In an underwater lamp, light that leaves the LEDs sideways is lost in a dark metal bore. This part should send it forward. The bore is 20 mm in diameter; a round LED board of 19.6 mm lies at its bottom, and a frosted glass closes it 9.9 mm above the board's face. Sea pressure rests on the glass and its metal seat and must never reach the board through this part. The board gives off 14 W, so allow for 60 K of warming. It stays dry, and 100 are needed a year.

Since the glass is frosted, I need diffuse reflection rather than a mirror. White PTFE gives that from the bare material, stands the heat and doesn't conduct, so it may lie on the board.

It is a plain ring, turned and bored from bar in one chucking. The inside opens from 15.5 mm at the board to 18.2 at the glass, about 8° a side, which throws the light forward and leaves a rim 0.8 mm thick.

PTFE grows a lot: 60 K adds about 0.14 mm to the diameter and 0.07 to the height. An outside of 19.8 in the 20 bore and a height of 9.6 under the glass leave 0.2 and 0.3 mm. So it neither jams when hot nor carries the glass's load to the board.

The model, in OpenSCAD:

```openscad
// Reflector.

$fn = 96;

glass_sunk = 1.5;
lamp_depth = 13;
reflector_d = 19.8;
reflector_throat = 15.5;
reflector_mouth = 18.2;
reflector_play = 0.3;
pcb_t = 1.6;

reflector_h = lamp_depth - glass_sunk - pcb_t - reflector_play;

// The half section of a round piece, from its corners [r, z].
module turned(profile) {
    rotate_extrude()
        polygon(profile);
}

turned([
    [reflector_throat / 2, 0],
    [reflector_d / 2, 0],
    [reflector_d / 2, reflector_h],
    [reflector_mouth / 2, reflector_h]
]);
```
